- Rain cover over the rear of a patrol robot's hull; two people lift the robot by this cover's two handles and two more on the front deck.
- Datum: x from the centreline, y rearward from midway between the axles, z from the ground; mm.
- Covers a hull 376 wide, ending at y 372, with its lid's top at z 437.
- The middle deck ends at y 177. The flanks continue that deck's: x ±224 at z 413, rising inward at 43°.
- A top plate clamps it from above: underside z 508, 244 wide, rear end y 341, corners cut by 10. The space under the plate's middle must stay open.
- Four posts below, cut to suit, with M6 screws at x ±98, y 198 and 298.
- A handle on each flank: two M6 at z 427, y 205 and 305, with a stay behind the skin. 230 N each, a quarter of the robot's 93 kg.
- A 22 mm emergency stop button, in reach from behind.
- Outdoors; 60 a year.

The stays take the handles' 230 N, so the skin is only clamped between handle and stay and can be thin: 2 mm 5052, laser-cut and folded.

It has seven flat faces and six bends: a sloping rear, two corner faces, two flanks and two lips. Flat faces need only a press brake, and every slope sheds water. The lower edge is at z 413, which is 24 mm below the lid's top, and reaches back to y 419, 47 mm behind the hull, so drips fall clear of the wall.

The lips turn inward by 31 mm under the top plate and leave the middle open. Each has 8 mm holes for the M6 post screws; the extra room lets the folded sheet find its place. The lips are bent first, as they would be out of the tool's reach later.

The stop button sits in the middle of the rear slope at z 478, in a keyed 22.3 mm hole. All cut edges that a hand can meet are broken by 0.3 mm.

CAD program (build123d, mm):

```python
"""Rear deck."""

import math
from build123d import *

SKIN_T = 2
CLEAR = {3: 3.4, 4: 4.5, 5: 5.5, 6: 6.6, 8: 9}
EDGE_BREAK = 0.3  # on cut edges that a hand meets: chamfered, tumbled or brushed
BODY_Y = 37
SKIRT_W, SKIRT_L, SKIRT_CHAMFER, SKIRT_Z = 448, 764, 79, 413
CROWN_W, CROWN_L, CROWN_CHAMFER, CROWN_Z = 244, 608, 10, 508
HUMP_START = 178
HANDLE_SPAN = 100
HANDLE_Z = 427
HANDLE_Y = (-175, 255)
SLOPE = math.degrees(math.atan2(CROWN_Z - SKIRT_Z, (SKIRT_W - CROWN_W) / 2))


def grid(dx, dy, at=(0, 0)):
    return [(at[0] + i * dx / 2, at[1] + j * dy / 2) for j in (-1, 1) for i in (-1, 1)]


def facing(origin, out, x=None):
    """A place whose z points along out."""
    return Plane(origin, x_dir=x, z_dir=out).location


def on(place, points):
    return [place * Pos(*p) for p in points]


def top(z):
    return Pos(0, 0, z)


def above(z, points):
    return on(top(z), points)


def octagon(width, length, chamfer, inset=0.0):
    x, y, c = width / 2 - inset, length / 2 - inset, chamfer - inset * (2 - math.sqrt(2))
    return [(x, c - y), (x, y - c), (x - c, y), (c - x, y), (-x, y - c), (-x, c - y), (c - x, -y), (x - c, -y)]


def slope_x(z):
    return SKIRT_W / 2 - (z - SKIRT_Z) / math.tan(math.radians(SLOPE))


def on_slope(side, y, z):
    """On the outside of the deck's flank; x runs along the robot."""
    return facing((side * slope_x(z), y, z), (side * math.sin(math.radians(SLOPE)), 0, math.cos(math.radians(SLOPE))), (0, 1, 0))


def on_facet(k, z, along=0.0):
    """On the outside of the deck's facet k, at that height; x is level and y points up the slope."""
    a, b, c, d = deck_facet(k)
    middle = (a + b) / 2 + (c + d - a - b) / 2 * ((z - SKIRT_Z) / (CROWN_Z - SKIRT_Z))
    return facing(middle, (b - a).cross(d - a), b - a) * Pos(along, 0)


def deck_facet(k):
    """Corners of facet k of the eight: 0 is the left flank, 2 the rear, 4 the right flank, 6 the front."""
    low = [Vector(x, y + BODY_Y, SKIRT_Z) for x, y in octagon(SKIRT_W, SKIRT_L, SKIRT_CHAMFER)]
    high = [Vector(x, y + BODY_Y, CROWN_Z) for x, y in octagon(CROWN_W, CROWN_L, CROWN_CHAMFER)]
    return [low[k], low[(k + 1) % 8], high[(k + 1) % 8], high[k]]


SIDES = (-1, 1)
REAR_POSTS = grid(196, 100, (0, 248))
HANDLES = [on_slope(s, y, HANDLE_Z) for y in HANDLE_Y for s in SIDES]
HANDLE_FEET = [(s * HANDLE_SPAN / 2, 0) for s in SIDES]
STOP_BUTTON = on_facet(2, 478)


def outline(*corners):
    """A face through corners (x, y) or (x, y, radius)."""
    spots, runs = [Vector(*c[:2]) for c in corners], []
    for k, corner in enumerate(corners):
        p, r = spots[k], corner[2] if len(corner) > 2 else 0
        a, b = (spots[k - 1] - p).normalized(), (spots[(k + 1) % len(spots)] - p).normalized()
        half = math.radians(a.get_angle(b)) / 2
        runs.append([p + a * (r / math.tan(half)), p + (a + b).normalized() * (r / math.sin(half) - r), p + b * (r / math.tan(half))] if r else [p])
    edges = []
    for run, following in zip(runs, runs[1:] + runs[:1]):
        if len(run) > 1:
            edges.append(Edge.make_three_point_arc(*run))
        if (following[0] - run[-1]).length > 1e-4:
            edges.append(Edge.make_line(run[-1], following[0]))
    face = Face(Wire(edges))
    return face if face.normal_at().Z > 0 else -face


def rounded(points, r):
    return outline(*[(*p, r) for p in points])


def oblong(width, length, r=0, at=(0, 0)):
    a, b, c, d = grid(width, length, at)
    return rounded([a, b, d, c], r)


def disc(d, at=(0, 0)):
    return Pos(*at) * Face(Wire.make_circle(d / 2))


def fold(facets, bends, t, edge):
    """Adds a folded sheet from its outer facets (corners counter-clockwise from outside) and the pairs of them that a bend joins; its free edges are broken by edge."""
    normals, folds = [Face(Wire.make_polygon(f)).normal_at() for f in facets], []
    for i, j in bends:
        n, m = normals[i], normals[j]
        corner = next(p for p in facets[j] if abs((p - facets[i][0]).dot(n)) < 1e-6)
        folds.append((i, j, corner - (n + m) * (2 * t / (1 + n.dot(m))), n.cross(m).normalized()))
    for i, j, centre, way in folds:
        for k, toward in ((i, way.cross(normals[i])), (j, normals[j].cross(way))):
            kept = []
            for p, q in zip(facets[k], facets[k][1:] + facets[k][:1]):
                a, b = (p - centre).dot(toward), (q - centre).dot(toward)
                kept += [p] * (a <= 0) + ([p + (q - p) * (a / (a - b))] if a * b < 0 else [])
            facets[k] = kept
    solids = [Solid.extrude(Face(Wire.make_polygon(f)), n * -t) for f, n in zip(facets, normals)]
    for k, flat in enumerate(solids if edge else ()):
        on_bend = lambda e: any(abs((e.center() - centre).dot(way.cross(normals[k]))) < 1e-6 for *pair, centre, way in folds if k in pair)
        solids[k] = flat.chamfer(edge, None, [e for e in flat.edges() if e.length > 2 * t and not on_bend(e)])
    for i, j, centre, way in folds:
        spans = [[(p - centre).dot(way) for p in facets[k] if abs((p - centre).dot(way.cross(normals[k]))) < 1e-6] for k in (i, j)]
        start, end = max(map(min, spans)), min(map(max, spans))
        section = Face(Wire.make_polygon([centre + way * s + normals[i] * r for s, r in ((start, t), (end, t), (end, 2 * t), (start, 2 * t))]))
        solids.append(Solid.revolve(section, normals[i].get_angle(normals[j]), Axis(centre, way)))
    add(solids[0].fuse(*solids[1:]))


def pad(face, start, end, place=Location(), mode=Mode.ADD):
    """Extrudes a sketch, or several, along the z of a place."""
    faces = [place * top(start) * f for f in (face if isinstance(face, list) else [face])]
    extrude(faces, end - start, dir=Plane(place).z_dir, mode=mode)


def pocket(face, start, end, place=Location()):
    pad(face, start, end, place, Mode.SUBTRACT)


def drill(places, d, depth):
    with Locations(*places):
        Cylinder(d / 2, depth, align=(Align.CENTER, Align.CENTER, Align.MAX), mode=Mode.SUBTRACT)


def panel_hole():
    """22.3 with its keyway, to IEC 60947-5-1."""
    return (disc(22.3) + oblong(3.2, 13, at=(0, 6.5))).face()


def flank(side, profile):
    """A facet on the deck's flank through corners (y, z)."""
    return [Vector(side * slope_x(z), y, z) for y, z in profile][::side]


def deck_lip(side, start, end, inner):
    return [Vector(side * x, y, CROWN_Z) for x, y in ((CROWN_W / 2, start), (CROWN_W / 2, end), (inner, end), (inner, start))][::side]


DECK_BENDS = [(0, 1), (0, 2), (1, 3), (2, 4), (3, 5), (4, 6)]  # end to corners, corners to flanks, flanks to lips
edge = EDGE_BREAK

_, low, high, _ = deck_facet(0)
profile = [(HUMP_START, SKIRT_Z), (low.Y, SKIRT_Z), (high.Y, CROWN_Z), (HUMP_START, CROWN_Z)]
with BuildPart() as deck:
    fold([deck_facet(2), deck_facet(3), deck_facet(1), *[flank(s, profile) for s in SIDES], *[deck_lip(s, HUMP_START, high.Y - 16, 91) for s in SIDES]], DECK_BENDS, SKIN_T, edge)
    drill([place for handle in HANDLES[2:] for place in on(handle, HANDLE_FEET)], CLEAR[6], SKIN_T)
    drill(above(CROWN_Z, REAR_POSTS), 8, SKIN_T)
    pocket(panel_hole(), -SKIN_T, 0, STOP_BUTTON)

result = deck.part
```
